The left upright of a cabinet door, 1,910 mm long between two caps, carries the hinges and must open 120° beside another cabinet, whose side is 2 outside the door's edge. From that edge, the door's face and the stile's lower end, the pivots are 12 in, 7.5 back and 72 and 1,838 up; 36 × 3 × 90 eye plates lie behind the face, while cranked tongues 10 high, just below the pivots, cross the door's edge from 5.5 behind its face when it is open. Their screw plates, 56 high, start 28 back, and the door lifts off by 12. A 1.2 mm perforated sheet ends 64 in, its back 16.2 behind the face and leaning 7°; a liner closes the stile from behind at 29.5 back. Indoors, 1,000 a year, 200 N on the door.

The neighbour decides the door's corner. A sharp one would swing √(12² + 7.5²) = 14.15 mm from the pivot, past the cabinet's side at 14. With an outside radius of 3.5 it reaches 12.9 and stays 1.1 inside.

From there the section follows its neighbours: a face 46 wide, a bevel back to the perforated sheet, a 13 mm lap, of which the sheet covers 10, and an edge 31 deep with a 12 mm return for the liner. Closed by the liner, it becomes a box that resists twisting.

At each hinge the edge is notched over 38 mm, from 3.7 behind the face, so the tongue can enter when the door is open. Farther back the opening grows to 72 high: 56 for the screw plate, 12 for lifting and 2 spare at each end. Corners are rounded to 4.

It is 1.5 mm DC01, laser-cut and bent, then welded into the door and powder coated. The front part of each notch, 38 high and from 3.7 to 19 back, must be cut only after bending. The fold ends 3.5 behind the face, so a notch cut in the blank would leave a flange of 0.2 mm, which the die can't bend. Left flat, that lip would swing √(12.8² + 7.5²) = 14.8 mm from the pivot, past the neighbour's side at 14.

The model, in build123d:

```python
"""Hinge stile. x = 0 is the door's middle, 298 from the stile's outer edge; y = 0 is the door's face, and y runs back;
z = 0 is half way up the stile, 955 above its lower end. HEIGHT, DOOR_BOTTOM, DOOR_MID and HINGE_Z are heights above the floor, which lies 78 below that end."""

import math
from build123d import *

HEIGHT = 1990
SKIN_R = 2  # inside radius of the folds, except at the bevel's crest
DOOR_HALF, DOOR_BOTTOM, DOOR_T, STILE_T, CAP_T = 298, 76, 1.2, 1.5, 2
DOOR_D = 31
STILE_RETURN = 12
DOOR_MID, DOOR_L = (DOOR_BOTTOM + HEIGHT) / 2, HEIGHT - DOOR_BOTTOM - 2 * CAP_T
STILE_INNER, BEVEL_FOOT, BEVEL_CREST, BEVEL_R = 224, 237, 252, 8
CROWN_R = 1830
HINGE_Z = (150, 1916)
HINGE_LIFT = 12
HINGE_T = 10
HINGE_PLATE_L = 56
HINGE_EYE = 8
HINGE_WINDOW = ((HINGE_EYE - HINGE_PLATE_L) / 2 - HINGE_LIFT - 2, (HINGE_EYE + HINGE_PLATE_L) / 2 + 2)  # in the door's back, with room to lift it off
HINGE_NOTCH = (-HINGE_T - HINGE_LIFT - 2, HINGE_LIFT + 2)
HINGE_NOTCH_Y = 3.7
HINGE_WINDOW_Y = 19
CUT = Mode.SUBTRACT


def across(x):
    """Sketch in y, z; extrudes to the right."""
    return Plane.YZ.offset(x)


def span(u0, u1, v0, v1, mode=Mode.ADD):
    """A rectangle by its limits."""
    with Locations(((u0 + u1) / 2, (v0 + v1) / 2)):
        Rectangle(abs(u1 - u0), abs(v1 - v0), mode=mode)


def strip(start, heading, steps, t):
    """Section of sheet t thick, left of a line of flats (lengths) and bends (angle, inside radius)."""
    at, way = Vector(*start), Vector(1, 0).rotate(Axis.Z, heading)
    left = way.rotate(Axis.Z, 90)
    edges = [Edge.make_line(at, at + left * t)]
    for step in steps:
        if isinstance(step, tuple):
            angle, r = step
            centre = at + left * (r + t if angle > 0 else -r)
            for arm in (at - centre, at + left * t - centre):
                edges.append(Edge.make_three_point_arc(*(centre + arm.rotate(Axis.Z, angle * f) for f in (0, 0.5, 1))))
            at, way, left = centre + (at - centre).rotate(Axis.Z, angle), way.rotate(Axis.Z, angle), left.rotate(Axis.Z, angle)
        else:
            edges += [Edge.make_line(p, p + way * step) for p in (at, at + left * t)]
            at += way * step
    section = Face(Wire([*edges, Edge.make_line(at, at + left * t)]))
    return section if section.normal_at().Z > 0 else -section


def folded(corners, t, radius=None):
    """Section of sheet t thick, left of the line through the corners; the inside radius is t, the one given, or a corner's third number."""
    legs = [Vector(*b[:2]) - Vector(*a[:2]) for a, b in zip(corners, corners[1:])]
    steps, used = [], 0
    for corner, a, b in zip(corners[1:], legs, legs[1:]):
        turn, r = math.atan2(a.cross(b).Z, a.dot(b)), (*corner, radius or t)[2]
        setback = (r + t if turn > 0 else r) * math.tan(abs(turn) / 2)
        steps += [a.length - used - setback, (math.degrees(turn), r)]
        used = setback
    return strip(corners[0], math.degrees(math.atan2(legs[0].Y, legs[0].X)), [*steps, legs[-1].length - used], t)


def crown(x, behind=0):
    """The point of the door's crown at x, so far behind its face."""
    angle = math.asin(x / CROWN_R)
    return (CROWN_R - behind) * math.sin(angle), CROWN_R - (CROWN_R - behind) * math.cos(angle)


def stile_section():
    """The right stile: a lap behind the mesh, the bevel, the face, the edge and a return."""
    return folded([crown(STILE_INNER, DOOR_T), crown(BEVEL_FOOT, DOOR_T), (BEVEL_CREST, 0, BEVEL_R), (DOOR_HALF, 0), (DOOR_HALF, DOOR_D),
                   (DOOR_HALF - STILE_RETURN, DOOR_D)], STILE_T, SKIN_R)


with BuildPart() as stile:
    extrude(stile_section(), DOOR_L / 2, both=True)
    mirror(about=Plane.YZ, mode=Mode.REPLACE)
    with BuildSketch(across(-DOOR_HALF)) as notches:  # notches for the hinges, with room to lift the door off
        with Locations(*[(0, z - DOOR_MID) for z in HINGE_Z]):
            span(HINGE_NOTCH_Y, DOOR_D, *HINGE_NOTCH)
            span(HINGE_WINDOW_Y, DOOR_D, *HINGE_WINDOW)
        fillet([v for v in notches.vertices() if v.X < DOOR_D - 1], 4)
    extrude(amount=STILE_RETURN, mode=CUT)

result = stile.part
```
